Frame of a bath's control head, 1,500 a year. It carries boards, controls and a 1.5 kg motor cooled from below. Datum: underside; x right from the rear, y forward, z up, mm.

Floor:
- mounting M4 (±66, −148.5/1.5)
- motor M4 (−15/33, −73/−25), shaft (0, −49)
- sensor grommets, 12 holes: (−50, −12), (51, −17), (44, −95)
- heater ends (−51, −91/−41), 6.7 across; cable sleeve (53, −149), 10 across
- power board M3 (−79/37, −157/−105)
- earths M4 (78, −127/−92/−72)
- wire rail M3 (−20/−8, −90)

Rear, y −166 (x, z):
- breaker 22×44 (63, 79)
- inlet 27.5×20 (60.5, 39)
- D-connectors (13, 68/89)
- cover M3 (±79.5, 110), (±82.5, 18)
- cover's earth, M4 stud welded on inside (38, 105)

Front, from y 22, leaning back 3.5° (x right from the front, height along it):
- bezel, 2.9 tapping screws (±78, 18/106)
- control board M3 (−13/77, 27/97)
- knob (52, 82)
- thermostat (−50, 34), M4 ±14 beside; reset (−50, 47.5)
- display plug 44×22 (−40, 100)
- keypad tail (4, 15)

Cover inside: 176 wide, 118 high; its sides snap on at y 9.

Three faces need equipment, and hands must reach it from the sides and above. So the frame is an open U: floor, rear panel and leaning front panel, folded from one sheet of 1.5 mm DC01. It is punched, since it is mostly holes, and powder-coated with threads and earth points masked.

At 174 mm wide it leaves 1 mm each side inside the cover. A lug on each side, 7 mm long, stands out 1.8 mm for the cover's sides to spring over.

Ten slots of 30 × 4 mm round the shaft let air up to the motor. Boards go on self-clinching standoffs, so nobody has to hold nuts under them. Each D-connector's opening is joined to a slot only 4.2 mm high, which leaves metal for its screws to clamp.

Leads need holding on the floor and behind the front panel. Four bridges, 20 mm long, 4 wide and 3.5 high, are lanced from the sheet for cable ties and save separate clips.

CAD program (build123d, mm):

```python
"""Chassis."""

import math
from itertools import pairwise
from build123d import *

SLOT_W = 4
CLINCH_M3 = 4.2
CLEAR_M3 = 3.4
CLEAR_M4 = 4.5
LOOSE_M3 = 3.8
HARNESS = (53, -149)
SLEEVE_HOLE = 10.3
RISER_STUDS = [(x, y) for x in (-66, 66) for y in (-148.5, 1.5)]
CASING_Y = -56
SHAFT_OFF = 7
SHAFT_Y = CASING_Y + SHAFT_OFF
MOTOR_FEET = [(x, y) for x in (-24, 24) for y in (-33, 15)]
HEATER_COIL = 51
HEATER_LEGS = [(-HEATER_COIL, -91), (-HEATER_COIL, -41)]
PROBE, BULB, FLOAT = SENSORS = [(-50, -12), (51, -17), (44, -95)]
HEAD_X = 89
HEAD_REAR = -166
HEAD_FRONT = 22
HEAD_H = 119
LEAN = 3.5
COVER_T = 1
CHASSIS_X = 87
CHASSIS_T = 1.5
TOP_SCREW = (79.5, 110)
LOW_SCREW = (82.5, 18)
CATCH_Y, CATCH_L = 9, 7  # the cover's sides are spread by hand and spring over these lugs
BREAKER, MAINS_INLET, D_PLUG, D_SOCKET = (63, 79), (60.5, 39), (13, 89), (13, 68)
BACK = Plane((0, HEAD_REAR, 0), (1, 0, 0), (0, -1, 0))
FACE = Plane((0, HEAD_FRONT, 0), (-1, 0, 0), (0, math.cos(math.radians(LEAN)), math.sin(math.radians(LEAN))))
BEZEL_MID = 62
BEZEL_SCREWS = [(x, BEZEL_MID + y) for x in (-78, 78) for y in (-44, 44)]
KNOB = (52, 82)
RESET = (-50, 47.5)
LIMIT, LIMIT_SPAN = (RESET[0], 34), 28  # the safety thermostat's spindle
DISPLAY = (-20, 81)
KEYS = (12, 32)
CONTROL = (32, 62)
CONTROL_HOLES = (90, 70)
CONTROL_PLUGS = {"link": (-27, -34), "probe": (-6, -34), "outside probe": (11.25, -34), "keys": (28, -34), "display": (30, 34), "serial": (12, 34)}
KEYS_TAIL, KEYS_SLOT = [(CONTROL[0] - CONTROL_PLUGS["keys"][0], y) for y in (KEYS[1], 15)]  # in bezel and chassis, in line with the flat tail's plug
POWER = (-21, -131)
POWER_HOLES = (116, 52)
HEAD_EARTHS = [(78, -127), (78, -72), (78, -92)]
BRIDGE_L, BRIDGE_W, BRIDGE_H = 20, 4, 3.5  # for cable ties, lanced in the chassis
FLOAT_BRIDGE, PUMP_BRIDGE, CABINET_BRIDGE, LIMIT_BRIDGE = (16, -90), (63, -56), (HARNESS[0], -120), (-31, 81)
RAIL_X = -41
RAIL_W = 12
RAIL_T = 1.5
RAIL_LEG = (RAIL_X + RAIL_W / 2 + 2 * RAIL_T, -90)
RAIL_STUDS = [(RAIL_LEG[0] + x, RAIL_LEG[1]) for x in (12, 24)]
UP, DOWN = (Align.CENTER, Align.CENTER, Align.MIN), (Align.CENTER, Align.CENTER, Align.MAX)
CUT = Mode.SUBTRACT
SIDES = (-1, 1)


def moved(spots, x=0, y=0):
    return [(u + x, v + y) for u, v in spots]


def corners(span, about=(0, 0)):
    return moved([(i * span[0] / 2, j * span[1] / 2) for i in SIDES for j in SIDES], *about)


def folded(t, *outside):
    """Section of bent sheet whose outside runs anticlockwise through these corners; the inner radius is t."""
    start, *ahead = map(Vector, outside)
    with BuildSketch() as section:
        with BuildLine():
            for corner, end in pairwise(ahead):
                back, on = (start - corner).normalized(), (end - corner).normalized()
                reach = 2 * t / math.tan(math.radians(back.get_angle(on) / 2))
                Line(start, corner + back * reach)
                start = corner + on * reach
                RadiusArc(corner + back * reach, start, -2 * t)
            Line(start, end)
            offset(amount=t, side=Side.LEFT)
        make_face()
    return section.sketch


def holes(plane, spots, d, depth):
    """Holes in the piece being built, from the plane inward."""
    with Locations(plane), Locations(*spots):
        Cylinder(d / 2, depth, align=DOWN, mode=CUT)


def d_shell(width, height):
    with BuildSketch() as shell:
        Trapezoid(width, height, 80, rotation=180)
        fillet(shell.vertices(), 2.2)
    return shell.sketch


BRIDGES = {name: Pos(*spot, CHASSIS_T) * Rot(0, 0, turn) for name, spot, turn in (("float", FLOAT_BRIDGE, 0), ("pump", PUMP_BRIDGE, 90), ("cabinet", CABINET_BRIDGE, 90))}
BRIDGES["limit"] = FACE.location * Pos(*LIMIT_BRIDGE, -CHASSIS_T) * Rot(180, 0, 0)


def chassis_sheet():
    """The chassis, open where its bridges rise."""
    t, height, floor = CHASSIS_T, HEAD_H - COVER_T, Plane.XY.offset(CHASSIS_T)
    with BuildPart() as chassis:
        with BuildSketch(Plane.YZ):
            add(folded(t, (HEAD_REAR, height), (HEAD_REAR, 0), (HEAD_FRONT, 0), tuple(FACE.from_local_coords((0, height)))[1:]))
        extrude(amount=CHASSIS_X, both=True)
        with Locations((0, CATCH_Y)):
            Box(2 * (HEAD_X - 0.2), CATCH_L, t, align=UP)
        with BuildSketch(BACK):
            with Locations(BREAKER):
                Rectangle(22, 44)
            with Locations(MAINS_INLET):  # IEC 60320 C14
                Rectangle(27.5, 20)
            with Locations(D_PLUG, D_SOCKET):
                add(d_shell(20.5, 11))
                SlotOverall(34, 4.2)  # narrow, so that the jack screws clamp the panel
        extrude(amount=-t, mode=CUT)
        holes(BACK, [(s * TOP_SCREW[0], TOP_SCREW[1]) for s in SIDES], LOOSE_M3, t)
        holes(BACK, [(s * LOW_SCREW[0], LOW_SCREW[1]) for s in SIDES], CLINCH_M3, t)
        with BuildSketch(FACE):  # for the display's plug and the keys' tail
            with Locations((DISPLAY[0] - 20, DISPLAY[1] + 19)):
                Rectangle(44, 22)
            with Locations(KEYS_SLOT):
                SlotOverall(30, SLOT_W)
        extrude(amount=-t, mode=CUT)
        holes(FACE, BEZEL_SCREWS, CLEAR_M3, t)
        holes(FACE, corners(CONTROL_HOLES, CONTROL), CLINCH_M3, t)
        holes(FACE, [RESET] + [(LIMIT[0] + s * LIMIT_SPAN / 2, LIMIT[1]) for s in SIDES], CLEAR_M4, t)
        holes(FACE, [KNOB, LIMIT], SLEEVE_HOLE, t)
        with BuildSketch(floor), Locations((0, SHAFT_Y)), GridLocations(50, 7, 2, 5):  # the motor's air
            SlotOverall(30, SLOT_W)
        extrude(amount=-t, mode=CUT)
        holes(floor, RISER_STUDS + [(-v, SHAFT_Y - u) for u, v in MOTOR_FEET], CLEAR_M4, t)
        holes(floor, SENSORS + [(0, SHAFT_Y)], 12, t)
        holes(floor, HEATER_LEGS + [HARNESS], SLEEVE_HOLE, t)
        holes(floor, corners(POWER_HOLES, POWER), CLINCH_M3, t)
        holes(floor, HEAD_EARTHS, 4, t)
        holes(floor, RAIL_STUDS, 3, t)
        with Locations(*BRIDGES.values()):
            Box(BRIDGE_L, BRIDGE_W, t, align=DOWN, mode=CUT)
    return chassis.part


half = BRIDGE_L / 2
top = [(half, 0), (half - BRIDGE_H, BRIDGE_H), (BRIDGE_H - half, BRIDGE_H), (-half, 0)]
with BuildPart() as chassis:
    add(chassis_sheet())
    with BuildSketch(*[Plane(place * Rot(90, 0, 0)) for place in BRIDGES.values()]):
        Polygon(*top, *moved(top[::-1], y=-CHASSIS_T), align=None)
    extrude(amount=BRIDGE_W / 2, both=True)

result = chassis.part
```
